The lid of a robot's dirty-water tank also leads the suction air to the blower. Datum: its underside, over the tank's middle; x along the tank, y across, z up.
- Tank rim: 257 x 127 outside, with a foam gasket 3 thick between. Catches for four latches stand on the long sides at x ±48, z -20, and reach out to y ±69.1.
- A float valve hangs at (85, 6.5), with a 34.2 mm bore and screws 28 mm to each side in y.
- A filter panel of 70 x 80 x 14 lies above it; air passes upward through its whole face. A latched cover closes the air's way at z 31, on a gasket squeezed to 2 mm.
- The blower's rubber neck, 29.6 bore, opens upward at (148, -97.5), z -1.5.
- Two baffles, 4 thick, at x ±52 prop the lid and lift out with it.
- Suction is 15 kPa. Everything stays below z 45.
- Moist, dirty air; staff open it daily without tools. 2,000 a year.

The filter lies over the valve and the blower beside them, so I let the lid's plate grow into a shallow chamber that reaches past the tank to the blower. All of it is one PP moulding, mostly 2.5 mm thick; the baffles can then be welded to it.

The air comes up through a 30 mm port. The filter lies on a ledge 5 mm above the plate, so the air can spread under its face. Past the filter it runs along the chamber and down a tapered spigot, 30.6 mm across, which seals by plugging into the rubber neck. No clamp has to be undone when the lid comes off.

Pairs of ribs under the plate hold the baffles' heads. They cut the span to 104 mm, where 15 kPa gives about 13 MPa.

Four latch arms hang from the edge, with windows for the tank's catches. Slides form these windows and the cover's catches on the chamber's wall. An upright rib on top is the grip.

CAD program (CadQuery, mm):

```python
"""Waste lid. Its chamber leads the air from the float valve through the filter to the blower.

Drawn where it sits in the robot: the brief's datum lies at (0, 75.5, 572).
"""

import math
import cadquery as cq

THIN = 2.5
DRAFT = 0.6
SIDES = (1, -1)
WASTE_X, WASTE_Y, WASTE_Z, WASTE_R = 125, (15.5, 135.5), (192, 570), 20
RISER_AT = (0, 75)
BAFFLE_X = 52
BAFFLE_T = 4
WASTE_LID_Z = 572
CHAMBER_TOP = 601
FLOAT_AT = (85, 82)
FLOAT_HOLES = 56
FLOAT_NECK = 8
COVER_BRIM = 1.5
COVER_LATCH_W = 18
COVER_CATCH_Z = 586
COVER_LATCHES = [(-1, 47, 48), (-1, 47, 105), (1, 123, 85), (1, 166, -12.5)]  # side, x and y of each on the chamber's wall
CHAMBER = [(47, 125, 8), (123, 125, 8), (123, 34, 8), (166, 4, 12), (166, -39.5, 17), (112, -39.5, 12), (47, 30, 12)]
FILTER, PLENUM = (70.6, 80.6, 14), 5
FILTER_R = 5.5
LID_LATCH_X = 48
LID_LATCH_W = 24
LID_CATCH_Z = 552
LID_CATCH = 1.2
HANDLE_AXIS = (sum(WASTE_Y) / 2, 558)
BLOWER_AT = (148, -22)
BLOWER_NECK = 30
PILOT, BOSS_D = 2.8, 7.5  # for tapping screws of 3.5


def slope(height, angle=DRAFT):
    return height * math.tan(math.radians(angle))


def level(z, at=(0, 0)):
    return cq.Workplane("XY", origin=(*at, z))


def posts(places, d, z0, z1, draft=0):
    """Round bosses or holes from one level to another; they narrow on the way by the draft."""
    height = abs(z1 - z0)
    post = cq.Solid.makeCone(
        d / 2, d / 2 - slope(height, draft), height, cq.Vector(0, 0, z0), cq.Vector(0, 0, (z1 - z0) / height)
    )
    return cq.Workplane("XY").pushPoints(places).eachpoint(lambda loc: post.moved(loc))


def waste_outline(by=0):
    """The outline of the waste tank's top, offset outward, on the lid's underside."""
    return (
        level(WASTE_LID_Z, (0, HANDLE_AXIS[0]))
        .rect(2 * (WASTE_X - WASTE_R), WASTE_Y[1] - WASTE_Y[0] - 2 * WASTE_R)
        .offset2D(WASTE_R + by + slope(WASTE_Z[1] - WASTE_Z[0], 0.55))
    )


def filter_outline(by=0):
    """The filter's outline, offset outward, on the chamber's floor."""
    return (
        level(WASTE_LID_Z + THIN, FLOAT_AT)
        .rect(FILTER[0] - 2 * FILTER_R, FILTER[1] - 2 * FILTER_R)
        .offset2D(FILTER_R + by)
    )


def lid_latches():
    """A place on the flange's edge for each of the lid's latches, y outward."""
    half = (WASTE_Y[1] - WASTE_Y[0]) / 2 + 4 + slope(WASTE_Z[1] - WASTE_Z[0], 0.55)
    return [
        cq.Location((0, HANDLE_AXIS[0], 0), (0, 0, 1), turn) * cq.Location((s * LID_LATCH_X, half, 0))
        for turn in (0, 180)
        for s in SIDES
    ]


def cover_latches():
    """The same on the edge of the filter's cover."""
    return [cq.Location((x + s * COVER_BRIM, y, 0), (0, 0, 1), -90 * s) for s, x, y in COVER_LATCHES]


def catch(w, z, root):
    """The ramp and step for a latch of this width, on a wall that lies behind the latch."""
    side = [(-root, z - 0.1), (LID_CATCH + 0.3, z), (LID_CATCH + 0.3, z + 0.6), (0, z + 3.2), (-root, z + 3.3)]
    tip = w / 4 - slope(root + 2, 1)
    plan = level(z - 5).polyline([(-w / 4, -root), (w / 4, -root), (tip, 2), (-tip, 2)]).close().extrude(10)
    return cq.Workplane("YZ").polyline(side).close().extrude(w, both=True).intersect(plan)


def latch_arm(w, z0, z1, z):
    """It hangs from a plate's edge, and its window takes a catch at z."""
    arm = cq.Workplane("YZ").polyline([(0.2, z0), (2.3, z0), (2.3, z - 7), (0.5, z - 7)]).close().extrude(w / 2, both=True)
    root = level(z0, (0, -1)).box(w, 3.3, z1 - z0, centered=(True, False, False))
    window = level(z).box(w / 2 + 2, 3, 5, centered=(True, False, False))
    return arm.union(root).cut(window)


FLOAT_PORT, FILTER_Z = 30, WASTE_LID_Z + THIN + PLENUM
FLOAT_SCREWS = [(FLOAT_AT[0], FLOAT_AT[1] + s * FLOAT_HOLES / 2) for s in SIDES]

z0, z1, spigot = WASTE_LID_Z, WASTE_LID_Z + THIN, BLOWER_NECK / 2 + 0.3

# the chamber's floor, walls and cavity
floor = level(z0).polyline([(x, y) for x, y, r in CHAMBER]).close().extrude(THIN)
for x, y, r in CHAMBER:
    floor = floor.edges(cq.selectors.NearestToPointSelector((x, y, z0 + THIN / 2))).fillet(r)
walls = floor.faces(">Z").wires().toPending().extrude(CHAMBER_TOP - z1, combine=False, taper=DRAFT)
cavity = floor.faces(">Z").wires().toPending().offset2D(-THIN).extrude(CHAMBER_TOP - z1, combine=False, taper=-DRAFT)
lid = waste_outline(4).extrude(THIN).union(floor).union(walls).cut(cavity)

rim = waste_outline(-THIN - 0.4).extrude(-10, taper=1.5).cut(waste_outline(-THIN - 2.5).extrude(-10, taper=-DRAFT))
lid = lid.union(rim)

# the filter lies on this ledge, so that the air reaches its whole face
ledge = filter_outline(1.2).extrude(PLENUM, taper=DRAFT).cut(filter_outline(-1.8).extrude(PLENUM, taper=-DRAFT))
lid = lid.union(ledge)
lid = lid.union(
    level(z1, (FLOAT_AT[0], FLOAT_AT[1] - FILTER[1] / 2 - 1.1))
    .rect(FILTER[0] + 2.4, 2)
    .extrude(FILTER_Z + 8 - z1, taper=DRAFT)
)

# it plugs into the blower's rubber neck
lid = lid.union(
    cq.Workplane("XZ", origin=(*BLOWER_AT, 0))
    .polyline([(0, z0), (spigot + 0.1, z0), (spigot, z0 - 8), (spigot - 0.9, z0 - 10), (0, z0 - 10)])
    .close()
    .revolve(360, (0, 0, 0), (0, 1, 0))
)

arm = latch_arm(LID_LATCH_W, z0, z1, LID_CATCH_Z).val()
for at in lid_latches():
    lid = lid.union(cq.Workplane(obj=arm.moved(at)))
cover_catch = catch(COVER_LATCH_W, COVER_CATCH_Z, COVER_BRIM + 1).val()
for at in cover_latches():
    lid = lid.union(cq.Workplane(obj=cover_catch.moved(at)))

# slots for the baffles' heads
lid = lid.union(
    level(z0, (0, HANDLE_AXIS[0]))
    .pushPoints([(s * BAFFLE_X + k * (BAFFLE_T / 2 + 1.1), 0) for s in SIDES for k in SIDES])
    .rect(2, 70)
    .extrude(-8, taper=1)
)

lid = lid.union(posts([FLOAT_AT], FLOAT_PORT + 4, z0, z0 - FLOAT_NECK + 0.5, DRAFT))
lid = lid.union(posts(FLOAT_SCREWS, BOSS_D, z0, z0 - FLOAT_NECK, DRAFT))
lid = lid.cut(posts(FLOAT_SCREWS, PILOT, z0 - FLOAT_NECK, z0, 0.5))
lid = lid.union(level(z1, (-30, RISER_AT[1])).slot2D(90, 2.4).extrude(18, taper=DRAFT))  # grip
lid = lid.cut(posts([FLOAT_AT], FLOAT_PORT, z1, z1 - 12, -DRAFT))
lid = lid.cut(posts([BLOWER_AT], BLOWER_NECK - 4, z1, z0 - 10, -DRAFT))

result = lid
```
